In a robot's wrist joint a tube turns with the gear's output. It leads cables back through the hollow motor shaft and tells an encoder at the far end how far the output has turned. Distances are from the front face of the gear's output ring, toward the encoder.
- Output ring: 12.04 mm bore, 12 mm long. In front of it there is room 15.5 mm across and 7 mm long.
- A 12 mm lip seal, 35.5 to 38.5 mm back, turns round the tube at 3,000 rpm; it is slid on from the encoder end.
- The motor shaft's bore is 13 mm.
- A 12 mm bearing lies at 93 to 97 mm. The encoder's clamp hub follows, up to 103.5 mm, and mustn't slip round.
- The cables need a 9 mm way with a plastic liner, 0.35 mm thick, and a rubber grommet 5 mm long at the front.
- 3,000 a year.

A seal lip runs on this tube at 3,000 rpm, so its surface must be hard and smooth. I turn it from C45 tube, harden it, grind the outside to 11.98 mm and blacken it.

The bore is 10 mm, which leaves 9.3 mm inside the liner. The wall is then 1 mm, and the tube clears the motor shaft by 0.5 mm all round. A 15 mm head bears on the gear's ring and sets the tube's position. The tube is glued into the ring's bore, where it has 0.06 mm of play for the glue, and so turns with it. The head is bored to 12.5 mm for the grommet, 0.3 mm deeper than the grommet is long, so the liner's flared end is trapped behind it.

The encoder's hub sits on a flat 5.7 mm from the axis, which fixes its angle. The flat begins behind the bearing and runs out in a 3 mm arc, because the seal slides over it in assembly and a step could cut the lip. For the same reason the end tapers by 0.75 mm on a side over 1.6 mm.

The part in build123d (millimetres):

```python
"""Small cable tube. z = 0 lies 3 mm in front of the output ring's front face, and z points toward the encoder."""

import math
from types import SimpleNamespace
from build123d import *

PILOT = 0.08
CLOSE = 0.02                            # how much the tube's outside is ground under 12 mm
SEAT_DEPTH = 2
GEAR_Z = 3
BULKHEAD = 8
SPOT_DEPTH = 1
CARRIER_SPIGOT = 4
CARRIER_FLANGE = 8
CARRIER_WALL = 5
TUBE_LEAD = (0.75, 1.6)
FRONT_BEARING, REAR_BEARING, TUBE_BEARING = (25, 37, 7, 28.8), (17, 26, 5, 19.9), (12, 18, 4, 13.8)     # 6805, 6803, 6701: bore, outside, width, inner ring
FRONT_LIP = 1.4
REAR_LIP = 1
CLIP, END_PLAY = (33.5, 38.5, 1.5), 0.1   # retaining ring of the front bearing: bore, groove, thickness; what it leaves the bearing
TUBE_D = 12
TUBE_BORE = 10
TUBE_HEAD = (15, 2)
TUBE_FLAT = 5.7
FLAT_RUN_OUT = 3
TUBE_MOUTH = -SEAT_DEPTH - TUBE_HEAD[1]
LINER_FLARE = (12, 0.3)
BUSH_SEAT = 12.5
BUSH_H = 5
WINDING, WINDING_GAP, PLATE_T, PLATE_SPIGOT, SPRING_H = 3.5, 0.5, 4, 2, 1
ENCODER_T = 4
ENCODER_GAP = 0.5
ENCODER_LIP = 0.5
OUTPUT_DISC = 1.5
CLAMP_H = 6
BRIDGE_T = 2
BRIDGE_LIP = (16.5, 1)
BOARD_POST = 9
BOARD_T = 1.6
SPIGOT_RIM = 11.5


def joint_sizes(**sizes):
    """One size of joint. Heights run from the face of the link that it drives (z = 0) toward its cap; the branch points to +x."""
    j = SimpleNamespace(**sizes)
    j.top = j.length + j.cap
    j.link_circle, j.link_angle = j.flange_d - 7, 180 / j.link_screws
    j.land_d = j.flange_d - PILOT
    j.gear_circle = j.gear_d - 6
    j.cup_z = GEAR_Z + j.race_w
    j.web_z = j.cup_z + j.cup_length
    j.carrier_nose = j.web_z + 0.5
    j.carrier_z = j.carrier_nose + CARRIER_SPIGOT
    j.bulkhead_z = j.carrier_z + CARRIER_FLANGE
    j.spot_z = j.bulkhead_z + BULKHEAD - SPOT_DEPTH
    j.carrier_d = j.stator_d + 2 * CARRIER_WALL
    j.carrier_circle = j.carrier_d + 6
    j.front_z = j.carrier_z + CLIP[2]
    j.lip_z = j.front_z + FRONT_BEARING[2] + END_PLAY
    j.bay_z = j.lip_z + FRONT_LIP
    j.stack_z = j.bay_z + WINDING_GAP + WINDING
    j.plate_z = j.stack_z + j.stack + WINDING + WINDING_GAP + PLATE_SPIGOT
    j.plate_circle = j.stator_d + CARRIER_WALL
    j.brake_z = j.plate_z + PLATE_T
    j.rear_z = j.brake_z - REAR_LIP - SPRING_H - REAR_BEARING[2]
    j.motor_ring_z = j.brake_z + j.brake + 0.5
    j.shaft_end = j.motor_ring_z + ENCODER_T - ENCODER_LIP
    j.bridge_z = j.motor_ring_z + ENCODER_T + ENCODER_GAP
    j.post = j.bridge_z - j.brake_z
    j.sensor_z = j.bridge_z + BRIDGE_T
    j.output_ring_z = j.bridge_z + BRIDGE_LIP[1] + TUBE_BEARING[2] + ENCODER_LIP
    j.tube_end = j.output_ring_z + CLAMP_H + 1
    j.board_z = j.sensor_z + BOARD_T + BOARD_POST
    j.spigot_r = j.branch_d / 2 - SPIGOT_RIM
    j.lug_d = j.cap_screw + 5
    j.window = j.root_circle - 11
    j.branch_face = Plane((j.branch, 0, j.branch_z), x_dir=(0, 0, 1), z_dir=(1, 0, 0))
    return j


SMALL = joint_sizes(
    name="Small", d=80, length=99, branch_d=79, branch=49.5, branch_z=52.5,
    cap=19, cap_flat=65, cap_circle=72, cap_angle=15, cap_screw=2.5, cap_screw_l=16, cap_sink_d=5.2,
    # size 14 gear, 50 mm motor
    bore=73, tube_wall=3.5, flange_d=74, link_screws=6, root_screw=3, root_circle=56,
    gear_d=55, gear_step=43, gear_recess=43, gear_head_z=10, gear_screw_l=40, roller_pitch=35, roller=3.5, race_w=12,
    cup_d=35.5, cup_length=23.5, cup_boss=24, spline_w=6,
    output_screw=4, output_screws=6, output_circle=23, output_engage=7, pin_circle=23, lobe_angle=30, scallop=16, clock_angle=160,
    stator_d=50, stator_bore=31, stack=13, brake=10, ratio=100, rated=11, peak=28)


def tan(degrees):
    return math.tan(math.radians(degrees))


class Round(float):
    """In a profile, a corner that is rounded to this radius; a plain number chamfers it."""


def outline(profile):
    """A closed profile of (r, z[, corner]) as (r, z, radius of the arc that ends there: + turns left, 0 is a line)."""
    points = []
    for before, corner, after in zip(profile[-1:] + profile[:-1], profile, profile[1:] + profile[:1]):
        if len(corner) == 2:
            points.append((*corner, 0))
            continue
        at, size = Vector(corner[:2]), corner[2]
        back, on = (Vector(before[:2]) - at).normalized(), (Vector(after[:2]) - at).normalized()
        rounded = isinstance(size, Round)
        leg = size / tan(back.get_angle(on) / 2) if rounded else size
        start, end = at + back * leg, at + on * leg
        points += [(start.X, start.Y, 0), (end.X, end.Y, math.copysign(size, on.cross(back).Z) if rounded else 0)]
    return points


def section(profile):
    """The half section of a piece that is turned about Z."""
    points = outline(profile)
    with BuildSketch(Plane.XZ) as half:
        with BuildLine():
            for start, end in zip(points[-1:] + points[:-1], points):
                if end[2]:
                    RadiusArc(start[:2], end[:2], -end[2])
                else:
                    Line(start[:2], end[:2])
        make_face()
    return half.sketch


def cable_tube_profile(j, stock=0):
    """With so much stock on its outside, for grinding. Its head bears on the gear's inner ring, and holds the liner's flare and the loom's bush."""
    r, floor, (cone, cone_l) = (TUBE_D - CLOSE) / 2, TUBE_MOUTH + BUSH_H + LINER_FLARE[1], TUBE_LEAD
    return [(BUSH_SEAT / 2, TUBE_MOUTH, 0.3), (TUBE_HEAD[0] / 2, TUBE_MOUTH, 0.3), (TUBE_HEAD[0] / 2, GEAR_Z, 0.3), (r + stock, GEAR_Z),
            (r + stock, j.tube_end - cone_l * (1 + stock / cone)), (r - cone, j.tube_end), (TUBE_BORE / 2, j.tube_end), (TUBE_BORE / 2, floor), (BUSH_SEAT / 2, floor)]


def flat_floor(j):
    """Where the tube's flat would end if its run-out weren't round."""
    return j.output_ring_z + OUTPUT_DISC - FLAT_RUN_OUT - 0.3


j = SMALL

with BuildPart() as body:
    revolve(section(cable_tube_profile(j)), Axis.Z)
    with BuildSketch(Plane.XZ), Locations((-TUBE_FLAT, flat_floor(j))):
        RectangleRounded(TUBE_D, 3 * CLAMP_H, FLAT_RUN_OUT, align=(Align.MAX, Align.MIN))
    extrude(amount=TUBE_D / 2, both=True, mode=Mode.SUBTRACT)

result = body.part
```
